When the battery is out of this toy quadcopter, a paper clip or scrap of foil can get into the empty bay and short the underside of the circuit board above it once the battery is back, and this piece is there to prevent that. It lies on two plastic bridges whose tops are 0.7 mm below the board; from a datum midway between the rotors (y to the tail), the bridges run across the bay from y = −13.5 to −7.5 and from 13.5 to 20.5, and round rests of 3.4 mm stand on them at (0, −9.2) and (0, 15.3). The board is up to 30.6 mm wide and ends at y = 27, a connector hangs below it with its body ahead of y = −18 and its blades reaching back to y = −14.3, and comes down past this piece when the board is fitted, other supports leave 23 mm of width, and the yearly need is 200,000.

The gap is only 0.7 mm, so this is a film and not a moulding. PET insulates well, lies flat and is stiff enough at 0.125 mm to span the 21 mm between the bridges.

I make it 21 mm wide, which leaves 1 mm a side to the supports. It runs from y = −14.1, just past the front bridge and 0.2 mm clear of the connector's blades as they come down, to y = 26, almost to the board's rear edge. That covers the open stretch between the bridges and the one behind them. It doesn't cover all that a scrap of foil can reach: 3.9 mm of the board's underside stay open between the connector's body and the sheet, up to 4.8 mm along each side of the sheet, and 1 mm at the rear. Open too is what lies beside the connector's body and ahead of it, as far as the upright video board that ends the bay at y = −22. A sheet that began further forward would catch the blades, and one over 23 mm wide the supports, so the board has to make up for it. I ask the board's designer for an underside with no bare copper outside the sheet, from y = −22 to the rear edge, except where the connector's body covers it; tracks and vias there run under solder mask. The same goes for a margin of 1 mm inside the sheet's edge, as the sheet can shift by 0.1 mm and foil can curl over the edge. Where the sheet leaves the underside open, a scrap then meets only solder mask or bare laminate.

Two holes of 3.6 mm drop over the rests with 0.1 mm of play all round. They locate the sheet, and the board above keeps it down, so it needs no adhesive. Corners of 1.5 mm radius don't catch when it is laid in. One stroke of a steel-rule die cuts outline and holes together.

The model, in CadQuery:

```python
"""Insulating sheet."""

import cadquery as cq

BOARD_PINS = [(0, -9.2), (0, 15.3)]
SHEET_W, SHEET_FROM, SHEET_TO, SHEET_T, SHEET_R, SHEET_HOLE = 21, -14.1, 26, 0.125, 1.5, 3.6

sheet = (
    cq.Workplane("XY")
    .center(0, (SHEET_FROM + SHEET_TO) / 2)
    .rect(SHEET_W, SHEET_TO - SHEET_FROM)
    .extrude(SHEET_T)
    .edges("|Z")
    .fillet(SHEET_R)
)
pin_holes = cq.Workplane("XY").pushPoints(BOARD_PINS).circle(SHEET_HOLE / 2).extrude(SHEET_T)

result = sheet.cut(pin_holes)
```
